Sheets of this kind, 720,000 a year, make up the 60 mm stator stack of a servo motor with a six-pole rotor 41.6 mm across, whose field alternates at 150 Hz. Each of nine coils has 120 turns of 0.425 mm wire, wound in place around a tooth that passes 0.67 mWb at peak. The stack is shrunk into a 74 mm aluminium bore with a keyway 4.4 mm wide out to 38.2 mm radius at 20°, which must stop it from turning under 11.2 N m if the fit eases with heat; a bearing 42 mm across has to pass through the middle at assembly, and end insulators locate by two 1.8 mm pegs at 33 mm radius, at 120° and 240°, behind teeth.

At 150 Hz eddy currents call for thin, insulated sheet: M400-50A, 0.5 mm thick, with an insulating coat. A progressive die suits 720,000 a year; it cuts bore and outline at different stations, and pilots locate the strip at each so that they stay concentric.

The bore is 43 mm, which lets the 42 mm bearing through and leaves 0.7 mm to the rotor. Teeth 8 mm wide work at 0.67 mWb / (8 × 60 mm) = 1.4 T. Behind the slots at least 4 mm of iron carries half a pole's flux, which with nine teeth on six poles is 0.67 / √3 = 0.39 mWb, at 0.39 mWb / (4 × 60 mm) = 1.6 T. That is near the steel's knee, but only at the middle of each slot: beside the teeth the iron is nearly 6 mm deep.

Two coil sides put 240 × 0.142 = 34 mm² of copper in a slot of 93 mm², which leaves room for paper and winding. The wire enters through a 3 mm mouth.

The outside is 74.09 mm for the shrink fit. A tab 4.2 mm wide reaches to 38 mm radius, and two 2 mm holes take the pegs.

The part in CadQuery (millimetres):

```python
"""Stator lamination."""

from math import cos, radians, sin, tan
import cadquery as cq

STATOR_SEAT = 74
KEYWAY_ANGLE = 20
SHRINK_FIT = 0.09
SHEET_T = 0.5
TEETH, TOOTH_W, STATOR_BORE = 9, 8, 43
TOOTH_ANGLE = 360 / TEETH
SHOE_AT, YOKE_AT, SLOT_MOUTH, SLOT_CORNER = 23, 31, 3, 0.5
PEG_R = 33
PEG_HOLE = 2
TAB_W, TAB_R = 4.2, 38


def slot_corners():
    """The winding slot between the tooth on +x and the next one."""
    pitch = radians(TOOTH_ANGLE)
    flank = TOOTH_W / 2
    side = [
        (SHOE_AT, SHOE_AT * tan(pitch / 2)),
        (SHOE_AT, flank),
        (YOKE_AT, flank),
        (YOKE_AT, YOKE_AT * tan(pitch / 2)),
    ]
    return side + [
        (x * cos(pitch) + y * sin(pitch), x * sin(pitch) - y * cos(pitch))
        for x, y in side[2:0:-1]
    ]


def open_slot():
    mouth = (
        cq.Workplane("XY")
        .box(5, SLOT_MOUTH, SHEET_T, centered=(True, True, False))
        .translate((SHOE_AT, 0, 0))
        .rotate((0, 0, 0), (0, 0, 1), TOOTH_ANGLE / 2)
    )
    return (
        cq.Workplane("XY")
        .polyline(slot_corners())
        .close()
        .extrude(SHEET_T)
        .edges("|Z")
        .fillet(SLOT_CORNER)
        .union(mouth)
    )


tab = (
    cq.Workplane("XY")
    .box(TAB_R, TAB_W, SHEET_T, centered=(False, True, False))
    .edges("|Z and >X")
    .fillet(0.3)
    .rotate((0, 0, 0), (0, 0, 1), KEYWAY_ANGLE)
)
bore = cq.Workplane("XY").circle(STATOR_BORE / 2).extrude(SHEET_T)

lamination = (
    cq.Workplane("XY")
    .circle((STATOR_SEAT + SHRINK_FIT) / 2)
    .extrude(SHEET_T)
    .union(tab)
    .cut(bore)
)

slot = open_slot()
for i in range(TEETH):
    lamination = lamination.cut(slot.rotate((0, 0, 0), (0, 0, 1), i * TOOTH_ANGLE))

pegs = (
    cq.Workplane("XY")
    .polarArray(PEG_R, 120, 120, 2)
    .circle(PEG_HOLE / 2)
    .extrude(SHEET_T)
)

result = lamination.cut(pegs)
```
